A swivel gearbox turns an upright tube round its axis; the crank joins the two. Datum: swivel axis and crank underside.

At the axis stands a 14 mm shaft, joined by a keyless clamping set that needs a 23 mm bore, 15 mm long, and has a 38 mm collar above it. At 156 mm stands the tube, 28 mm in diameter. Its foot has a 28.1 mm flange, 2 mm thick, and an M8 thread from below. The tube must stand parallel to the shaft. Bolt heads turn with the crank 1 mm below it near the axis, so nothing may hang down there.

The tube carries three 0.5 kg tools on average 0.23 m above the crank. Normal motion takes 0.8 Nm; a hard stop can reach 20 Nm and tilt the tube with 28 Nm. Low mass helps. 50 a year.

Parallel shaft and tube come from finishing both bores in one set-up, so the crank is milled from a single bar. I choose 7075, whose higher strength is a reserve for hard stops.

It is 38 mm wide and 15 mm thick, as the clamping set asks, with 7.5 mm of wall beside its bore. At the tube it rises to 20 mm. There a seat 28.2 mm wide and 6 mm deep takes the flange and the tube's end, and the M8 head is sunk 8.5 mm from below. 5.5 mm remains between them.

A pocket between the bores saves about 30 cm³ and leaves a 6 mm floor with 3.5 mm ribs. The price is twist: this open section has a torsion constant of about 3,000 mm⁴. A 28 Nm tilt gives 28,000 × 6 / 3,000 = 56 MPa, which is harmless, but turns it by about 2°. Hard stops should therefore be ramped.

The model, in FreeCAD:

```python
"""Crank."""

import FreeCAD as App
import Part
from FreeCAD import Vector

CLEAR = {3: 3.4, 4: 4.5, 5: 5.5, 6: 6.6, 8: 9}
SINK = {4: 7.5, 5: 9.5, 6: 11, 8: 14}  # counterbores for ISO 4762 heads
EDGE = 0.5  # lead-in and edge chamfer
CRANK_R = 156
CRANK_W, CRANK_T, CRANK_BOSS = 38, 15, 20
CRANK_TAIL, CRANK_TAIL_R, CRANK_TIP_R = 20, 10, 4
CRANK_POCKET, CRANK_POCKET_W, CRANK_POCKET_R, CRANK_FLOOR = (24, 132), 31, 6.5, 6
LOCK_BORE = 23
TUBE_SEAT_D, TUBE_SEAT, TUBE_SCREW_SINK = 28.2, 6, 8.5


def blind(d, depth, top):
    """A flat-bottomed hole down from the point top."""
    return Part.makeCylinder(d / 2, depth, top - Vector(0, 0, depth))


def mouth(d, top, size=EDGE):
    """The lead-in chamfer of a bore that opens at the point top."""
    return Part.makeCone(d / 2, d / 2 + size, size, top - Vector(0, 0, size))


def span(x0, x1, width, z0, z1):
    """A box between limits, centred on the x axis."""
    return Part.makeBox(x1 - x0, width, z1 - z0, Vector(x0, -width / 2, z0))


def uprights(shape, x):
    """The vertical edges of a shape at x."""
    return [
        e for e in shape.Edges
        if all(abs(v.X - x) < 1e-4 for v in e.Vertexes)
        and abs(e.Vertexes[0].Z - e.Vertexes[-1].Z) > 1e-4
    ]


def crank_arm():
    arm = span(-CRANK_TAIL, CRANK_R + CRANK_W / 2, CRANK_W, 0, CRANK_T)
    return arm.makeFillet(CRANK_TAIL_R, uprights(arm, -CRANK_TAIL))


def crank_boss():
    x0, x1 = CRANK_R - CRANK_W / 2, CRANK_R + CRANK_W / 2
    boss = span(x0, x1, CRANK_W, CRANK_T, CRANK_BOSS)
    return boss.makeFillet(CRANK_TIP_R, uprights(boss, x0))


def crank_pocket():
    x0, x1 = CRANK_POCKET
    pocket = span(x0, x1, CRANK_POCKET_W, CRANK_FLOOR, CRANK_FLOOR + CRANK_T)
    return pocket.makeFillet(CRANK_POCKET_R, uprights(pocket, x0) + uprights(pocket, x1))


crank = crank_arm().fuse(crank_boss()).removeSplitter()
# the tip corners run the full height of arm and boss
crank = crank.makeFillet(CRANK_TIP_R, uprights(crank, CRANK_R + CRANK_W / 2))

lock = Vector(0, 0, CRANK_T)
tube = Vector(CRANK_R, 0, CRANK_BOSS)
for tool in (
    crank_pocket(),
    blind(LOCK_BORE, CRANK_T, lock),
    mouth(LOCK_BORE, lock),
    blind(TUBE_SEAT_D, TUBE_SEAT, tube),
    mouth(TUBE_SEAT_D, tube),
    blind(CLEAR[8], CRANK_BOSS, tube),
    Part.makeCylinder(SINK[8] / 2, TUBE_SCREW_SINK, Vector(CRANK_R, 0, 0)),
):
    crank = crank.cut(tool)

result = crank.removeSplitter()
Part.show(result)
```
